This is the top of a white, egg-shaped robot: it finishes the outline and lets cooling air in. 100 a year.

Datum: the plane of its foot, on the robot's axis; bearings from the front.

- It continues a band that is 240 mm across at the datum, where the skin leans inward 35.6° from vertical. The robot ends 89 mm higher.
- Air for two 80 mm fans enters here, from all sides.
- A tray is bonded inside. It hides the inside from view and catches drips that fall between radii 70 and 105.
- Three M4 screws with 7.6 mm heads stand upright in that tray, on a 94 mm radius at 60°, 180° and 300°. A driver must reach them from above with the cap in place.
- Two drain spouts, 8 mm wide and 1 mm thick, leave at the foot at 135° and 225°.
- Indoor use; people touch it.

A thin open dome with no undercut suits vacuum forming, and ABS takes it with a good white surface. The wall is 2.3 mm. The profile runs up from the 240 mm foot on a 500 mm arc and closes with a 98 mm one, so it meets the band without a kink.

Twelve teardrop vents, one every 30°, let air in all round. In plan they lie between radii 72 and 103, so what falls through lands in the tray. They are 21 mm wide, with 28 mm of dome left between their rounded edges at that point, and their tips are 5.2 mm round for the router's cutter. They are cut straight down through the slope, which alone would leave a sharp 39° edge at the lower end of each, where people touch it. So every edge of the vents is rounded to a 0.5 mm radius after routing.

With a vent every 30°, three of them stand exactly over the tray's screws, and a driver passes straight through. No other holes are needed.

Two 10 mm notches in the rim clear the spouts by 0.3 to 1 mm a side; it is least at the inner skin, at the spouts' upper face. A third, 5 mm notch sits near the front.

CAD program (CadQuery, mm):

```python
"""Cap. Heights are from the robot's floor: the datum, the cap's foot, is at z = 1111. The front faces -y, and bearings run from there towards +x."""

import math
import cadquery as cq

HEIGHT = 1200
EGG = [(98, 44.5), (500, 16.5), (2900, 0)]
CAP_FOOT = 1111
CAP_WALL = 2.3
DRAIN_BEARINGS = (135, 225)
DRAIN_D = 10
VENTS, VENT_FOOT, VENT_WIDEST, VENT_TOP, VENT_W, VENT_TIP = 12, 103, 96, 75, 22, 5.2  # radii in plan; the tips are round for the cutter
VENT_ROUND = 0.5  # people touch the vents, whose lower ends would else be sharp
CAP_NOTCH_BEARING, CAP_NOTCH_CIRCLE, CAP_NOTCH_D = -7, 119, 5


def cos(angle):
    return math.cos(math.radians(angle))


def sin(angle):
    return math.sin(math.radians(angle))


def around(radius, bearing):
    return radius * sin(bearing), -radius * cos(bearing)


def chain(start, slope, arcs):
    """Tangent arcs from a point, each as centre, radius, first and last slope."""
    (x, y), out = start, []
    for radius, end in arcs:
        centre = (x - radius * cos(slope), y - radius * sin(slope))
        out.append((centre, radius, slope, end))
        x, y, slope = centre[0] + radius * cos(end), centre[1] + radius * sin(end), end
    return out


EGG_ARCS = chain((0, HEIGHT), 90, EGG)


def egg(foot, out=0):
    """The egg above a foot, grown by out."""
    section = cq.Workplane("XZ").moveTo(0, HEIGHT + out)
    for (x, y), radius, first, last in EGG_ARCS:
        r, middle = radius + out, (first + last) / 2
        section = section.threePointArc(
            (x + r * cos(middle), y + r * sin(middle)),
            (x + r * cos(last), y + r * sin(last)),
        )
    (_, y), _, _, _ = EGG_ARCS[-1]
    solid = (
        section.lineTo(0, y)
        .close()
        .revolve(360, (0, 0, 0), (0, 1, 0))
        .rotate((0, 0, 0), (0, 0, 1), 135)
    )
    above = cq.Workplane("XY", origin=(0, 0, foot)).box(
        800, 800, HEIGHT + 1 - foot, centered=(True, True, False)
    )
    return solid.intersect(above)


def vent():
    """The cutter of the front vent: in plan, a drop that points to the top."""
    wide, high = VENT_W / 2, VENT_WIDEST - VENT_TOP
    flank = math.degrees(math.acos(VENT_TIP / 2 / math.hypot(wide, high)) - math.atan(high / wide))  # the sides meet the tip without a kink, so that the rounding runs on
    tip_x, tip_y = VENT_TIP / 2 * cos(flank), -VENT_TOP + VENT_TIP / 2 * sin(flank)
    return (
        cq.Workplane("XY", origin=(0, 0, CAP_FOOT))
        .moveTo(-VENT_W / 2, -VENT_WIDEST)
        .threePointArc((0, -VENT_FOOT), (VENT_W / 2, -VENT_WIDEST))
        .lineTo(tip_x, tip_y)
        .threePointArc((0, -VENT_TOP + VENT_TIP / 2), (-tip_x, tip_y))
        .close()
        .extrude(HEIGHT - CAP_FOOT)
        .edges("|Z")
        .edges("<Y")
        .fillet(5)
    )


cap = egg(CAP_FOOT).cut(egg(CAP_FOOT - 1, -CAP_WALL))

front_vent = vent()
for i in range(VENTS):
    cap = cap.cut(front_vent.rotate((0, 0, 0), (0, 0, 1), i * 360 / VENTS))

notch = (
    cq.Workplane("XY", origin=(0, 0, CAP_FOOT))
    .pushPoints([around(CAP_NOTCH_CIRCLE, CAP_NOTCH_BEARING)])
    .circle(CAP_NOTCH_D / 2)
    .extrude(HEIGHT - CAP_FOOT)
)
drains = (
    cq.Workplane("XY", origin=(0, 0, CAP_FOOT))
    .pushPoints([around(CAP_NOTCH_CIRCLE, a) for a in DRAIN_BEARINGS])
    .circle(DRAIN_D / 2)
    .extrude(HEIGHT - CAP_FOOT)
)
cap = cap.cut(notch).cut(drains)

# the vents' edges, outside and inside; the notches lie further out
cap = (
    cap.edges()
    .filter(lambda e: e.geomType() == "BSPLINE" and math.hypot(*e.positionAt(0.5).toTuple()[:2]) < VENT_FOOT + 1)
    .fillet(VENT_ROUND)
)

result = cap
```
